Two status lamps on a camera's main board have to be seen from behind, through the border of the touch glass, and each needs a part to carry its light there. From the rear bezel's inner face as datum, the board lies 2.6 mm further in, of which the lamp and its clearance take 0.9; outward, a 1.25 mm hole runs 1.35 mm through the bezel to the back of the glass. The display's opening comes within 1.1 mm of the hole's axis. Knocks reach 100 g, nobody can get at the part once the body is closed, and the yearly need is 200,000.

This is a short stepped rod, moulded in clear polycarbonate.

The shank is 1.1 mm across and 1.3 long. It has 0.075 of play all round in the hole and ends 0.05 short of the glass, so it cannot lift the glass while that is being bonded.

Inside the bezel a collar, 1.8 across and 1.7 long, reaches to 0.9 mm from the board. Its larger end faces the lamp and catches more of the light. The 0.35 mm step between collar and shank rests on the bezel, sets the depth and takes the glue. The collar still clears the display's opening by 0.2.

Both end faces carry the light, so they are polished in the mould. Parting line and gate sit at the step, away from them.

The model, in CadQuery:

```python
"""Rear light pipe. The collar lies against the bezel at z = 0."""

import cadquery as cq

DEPTH = 21.1
PCB = 0.8
REAR_GLASS = (58.4, 36.9, 0.75)
LIP_Z = 19
REAR_PIPE_D = 1.1
LAMP_GAP = 0.9
BOARD_Z = 15.6
LUG_Z = BOARD_Z + PCB

pipe = (
    cq.Workplane("XY")
    .circle(REAR_PIPE_D / 2)
    .extrude(DEPTH - REAR_GLASS[2] - LIP_Z - 0.05)
    .union(
        cq.Workplane("XY")
        .circle((REAR_PIPE_D + 0.7) / 2)
        .extrude(LUG_Z + LAMP_GAP - LIP_Z)
    )
)

result = pipe
```
